Sixty a year of one side of a drone's landing leg, please. A mirrored plate faces it across the leg's mid-plane.

Datum is the boom axis midway between the leg's two clamps, x along the boom, z up. On this plate's side, −y, the clamps' outer face is 13 mm from the mid-plane, with M3 bolts at x = ±19, z = ±15. At x = 53.5, z = −148 an M3 bolt and a 10 mm long spacer hold the two plates apart. At x = 88, z = −238 an M3 bolt pulls them together, face to face. The ground is at z = −280, and the foot should touch it near x = 131.

In a 1 m/s landing the foot pushes up with 460 N, shared by both plates. Rubble, outdoors, dry. Weight matters, as it flies.

The foot stands 131 mm to the side of its clamps, so bending rules. A solid blade would be heavy, so I cut a truss with members about 5 mm wide.

With 230 N on this plate, the outer strut carries 230 × 132 / 33 = 920 N in compression. At 5 × 3 mm and 115 mm long, with its ends held by the joints, it buckles near 2,400 N. In 2 mm sheet that falls to about 700 N, which fails. Hence 3 mm, and 7075-T6 for its yield strength.

The laser cuts outline, windows and six 3.4 mm holes. Four bends of about 4° bring the inner face from 13 mm to 5 mm at the spacer and to the mid-plane at the foot. Their 16 mm radius suits this alloy, which cracks in tight bends. The sheet is parallel to its partner at the spacer and at the foot bolt, so both bolts pull square. The foot's underside curves up at both ends.

The model, in CadQuery:

```python
"""Leg plate B."""

import cadquery as cq

BOOM_HEIGHT = 280
M3_HOLE = 3.4
CLAMP_H = 13
CLAMP_BOLT = 15  # each side of the boom
LEG_CLAMP = 19
LEG_T, LEG_BEND_R = 3, 16
LEG_OUTLINE = ((-23.5, 19.5, 4), (-23.5, -19, 12), (41, -150, 200), (98.5, -BOOM_HEIGHT, 42), (139, -BOOM_HEIGHT, 30),
               (148, -278, 1.5), (147, -274, 1.5), (138, -275.5, 25), (106.5, -275, 27), (23.5, -20, 20), (23.5, 19.5, 4))
LEG_WINDOWS = (((-14, 13, 2), (-14, -14, 2), (14, -14, 2), (14, 13, 2)),
               ((-12, -21, 2), (54.5, -131, 1), (18.5, -21, 2)),
               ((-12.5, -31, 1), (43, -143, 1.5), (55.5, -142, 1.5)),
               ((48, -154.5, 2), (79.5, -226, 1.5), (85.5, -226, 1.5), (61.5, -153, 2)))
LEG_SPACER_AT, LEG_FOOT_BOLT = (53.5, -148), (88, -238)
LEG_SPACER_L = 10
LEG_STATIONS = ((-26, CLAMP_H), (-137, LEG_SPACER_L / 2), (-159, LEG_SPACER_L / 2), (-231, 0))  # height and inner face at each bend


def rounded(corners):
    """A polygon of (x, y, corner radius)."""
    if sum(a[0] * b[1] - b[0] * a[1] for a, b in zip(corners, [*corners[1:], corners[0]])) < 0:
        corners = corners[::-1]
    points = [c[:2] for c in corners]
    face = cq.Sketch().polygon([*points, points[0]])
    for x, y, radius in corners:
        if radius:
            face = face.vertices(cq.selectors.NearestToPointSelector((x, y, 0))).fillet(radius).reset()
    return face


LEG_BOLTS = [(x * LEG_CLAMP, z * CLAMP_BOLT) for x in (-1, 1) for z in (-1, 1)]


def leg_truss():
    """The leg from the side, as a block through the whole depth of the plate."""
    side = cq.Workplane("XZ", origin=(0, 2 * CLAMP_H, 0))
    depth = 4 * CLAMP_H
    truss = side.placeSketch(rounded(LEG_OUTLINE)).extrude(depth)
    for window in LEG_WINDOWS:
        truss = truss.cut(side.placeSketch(rounded(window)).extrude(depth, combine=False))
    bolts = (
        side.pushPoints([*LEG_BOLTS, LEG_SPACER_AT, LEG_FOOT_BOLT])
        .circle(M3_HOLE / 2)
        .extrude(depth, combine=False)
    )
    return truss.cut(bolts)


inner = [(-CLAMP_H, 2 * CLAMP_BOLT, 0), *[(-y, z, LEG_BEND_R) for z, y in LEG_STATIONS], (0, -BOOM_HEIGHT - 5, 0)]
leg = (
    cq.Workplane("YZ", origin=(-BOOM_HEIGHT, 0, 0))
    .placeSketch(rounded(inner + [(y - LEG_T, z, r) for y, z, r in reversed(inner)]))
    .extrude(2 * BOOM_HEIGHT)
    .intersect(leg_truss())
)

result = leg
```
